Four uprights carry the upper half of a tray-carrying robot. Design the upright; we use 600 a year.

Measure from its lower end, which stands on a foot collar. The underside of the waist plate is 816 mm up. On the way the upright passes two decks, through openings 25 mm square with 3 mm corners, at 192 to 194 and 286 to 288 mm. A brace steadies it just above the second deck. The collar, the brace and the waist joint will be made to suit your section.

With a full tray, and somebody pushing at the shoulder, one upright sees up to 400 N along its length and 5 N m of bending, in any direction. Cables will be tied along it. It is indoors and hidden.

Bending can come from any side, so a closed square tube suits better than an angle or a flat. Its flat faces also give cable ties a firm seat.

I choose 20 x 20 x 1.5 in S235, which welds readily to whatever is fitted at its ends. It leaves 2.5 mm on every side in the 25 mm deck openings, so the finished frame can be lowered through both decks without scraping.

The section modulus is about 583 mm³ square to a face and 452 mm³ across the corners, so 5 N m gives 9 MPa, or 11 MPa in the worst direction. The 400 N adds about 4 MPa over 105 mm². Strength would allow less; the spare section goes into stiffness over the 816 mm length.

The post is sawn square to 816 mm and has no holes, so any end can go up. It is powder-coated after welding.

The part in build123d (millimetres):

```python
"""Post."""

from build123d import *

WAIST_Z = 905
FLOOR_Z = 69
FLOOR_T = 6
FLOOR_TOP = FLOOR_Z + FLOOR_T
POST = 20
POST_WALL = 1.5
POST_FOOT = 8
WAIST_T = 6
POST_LONG = WAIST_Z - WAIST_T - FLOOR_TOP - POST_FOOT
size = POST
wall = POST_WALL
length = POST_LONG

with BuildPart() as tube:
    with BuildSketch():
        RectangleRounded(size, size, 2 * wall)
        RectangleRounded(size - 2 * wall, size - 2 * wall, wall, mode=Mode.SUBTRACT)
    extrude(amount=length)

result = tube.part
```
